This part joins a gearmotor's shaft to the plastic track sprocket of a small robot and is the sprocket's only support. Distances run outward from the gearbox face.

- Shaft: 4 mm, ending at 14.5 mm with a 0.5 mm chamfer; 3.5 mm over its flat, which runs from 4.5 mm to the end. A fixed 8 mm bush around it ends at 2.5 mm and must not be rubbed.
- Sprocket seat: from 19 to 34 mm, a round hole of 8.15 mm with two flats 6.15 mm apart; crush ribs inside take up the play. A collar of 11.15 mm bore reaches back from the seat to 15 mm.
- The sprocket's outer side is open through a hub bore with a flat floor 9.5 mm across.
- The sprocket must come off for service, and its position along the shaft must repeat without measuring.
- With the track on, a tool reaches the shaft joint only between 2 and 7.5 mm.
- Torque 0.28 N m at stall, with 11 N of side pull at 35 mm.
- 10,000 a year.

Everything here is round about one axis except two flats and a cross hole, so I turn it from C360 brass, then mill and tap it. Brass cuts quickly and holds small threads; nickel plating finishes it.

The body is 11 mm across and starts at 3.2 mm, 0.7 mm clear of the bush. Its bore is 4.03 mm, narrows to 3.9 mm for the last 0.4 mm, where the shaft is chamfered, and ends in a flat floor 11.3 mm deep. The shaft's end stops there, which sets the sprocket's position without measuring.

An M3 set screw hole stands 6.5 mm from the gearbox face, within reach of a key. A 4 mm screw on the shaft's flat ends flush with the body.

At 19 mm the body steps down to a peg of 8 mm with flats 6 mm apart, against whose shoulder the sprocket sits. The peg is 15 mm long and ends level with the sprocket's floor. An M3 thread 8.5 mm deep in its end takes a screw and a 9 mm washer. The washer tightens on brass, not plastic, and its rim keeps the sprocket on.

The model, in build123d:

```python
"""Coupling. z = 0 is its inner end, 3.2 mm out from the gearbox face; z points outward."""

import math
from build123d import *

PLATE_X = 44  # the gearbox face; this, SPROCKET_X and COUPLING_X are measured from the robot's middle
SHAFT_D = 4
SHAFT_L = 14.5
SPROCKET_X = 76
WALL_ROOT_R = 0.5
FLOOR_T = 2
BOSS_Z = -13
COUPLING_X, COUPLING_D = 47.2, 11
KEY_D = 8
KEY_FLATS = 6
COUPLING_BODY_L = SPROCKET_X + BOSS_Z - COUPLING_X
COUPLING_L = SPROCKET_X + FLOOR_T - COUPLING_X  # through the sprocket: the screw draws its washer onto brass
SHAFT_BORE_L = PLATE_X + SHAFT_L - COUPLING_X  # the shaft's end stops on the bore's flat floor and sets the sprocket's line
SHAFT_DRILL_D, SHAFT_PLAY, REAMED_SHORT = 3.9, 0.03, 0.4
END_THREAD_L, END_DRILL_L, M3_CORE = 8.5, 10.5, 2.5
DRILL_POINT = math.tan(math.radians(90 - 118 / 2))  # a drill's point, over its radius
SET_SCREW_Z = 3.3
CHAMFER, SMALL_CHAMFER = 0.4, 0.2
UP = Align.CENTER, Align.CENTER, Align.MIN


def section(points, roots=()):
    """A half section (radius, z) to revolve about z; a pair of points is an arc through the first to the second. roots: corners to round."""
    with BuildSketch(Plane.XZ) as sketch:
        with BuildLine():
            here = points[0]
            for there in [*points[1:], points[0]]:
                if isinstance(there[0], tuple):
                    ThreePointArc(here, *there)
                    here = there[1]
                else:
                    Line(here, there)
                    here = there
        make_face()
        if roots:
            fillet([sketch.vertices().sort_by_distance(root)[0] for root in roots], WALL_ROOT_R)
    return sketch.sketch


body, key, shaft = COUPLING_D / 2, KEY_D / 2, (SHAFT_D + SHAFT_PLAY) / 2
reamed, thread, drilled = SHAFT_BORE_L - REAMED_SHORT, COUPLING_L - END_THREAD_L, COUPLING_L - END_DRILL_L
outline = section([(0, SHAFT_BORE_L), (SHAFT_DRILL_D / 2, SHAFT_BORE_L), (SHAFT_DRILL_D / 2, reamed), (shaft, reamed),
                   (shaft, CHAMFER), (shaft + CHAMFER, 0), (body - CHAMFER, 0), (body, CHAMFER),
                   (body, COUPLING_BODY_L - CHAMFER), (body - CHAMFER, COUPLING_BODY_L), (key, COUPLING_BODY_L), (key, COUPLING_L - CHAMFER),
                   (key - CHAMFER, COUPLING_L), (1.5 + SMALL_CHAMFER, COUPLING_L), (1.5, COUPLING_L - SMALL_CHAMFER),
                   (1.5, thread), (M3_CORE / 2, thread), (M3_CORE / 2, drilled), (0, drilled - M3_CORE / 2 * DRILL_POINT)])
with BuildPart() as coupling:
    revolve(outline, Axis.Z)
    with Locations([(0, side * (KEY_FLATS + KEY_D) / 2, COUPLING_BODY_L) for side in (-1, 1)]):
        Box(COUPLING_D, KEY_D, COUPLING_L, align=UP, mode=Mode.SUBTRACT)
    with BuildSketch(Plane.XZ):
        with Locations((0, SET_SCREW_Z)):
            Circle(1.5)
    extrude(amount=-COUPLING_D, mode=Mode.SUBTRACT)

result = coupling.part
```
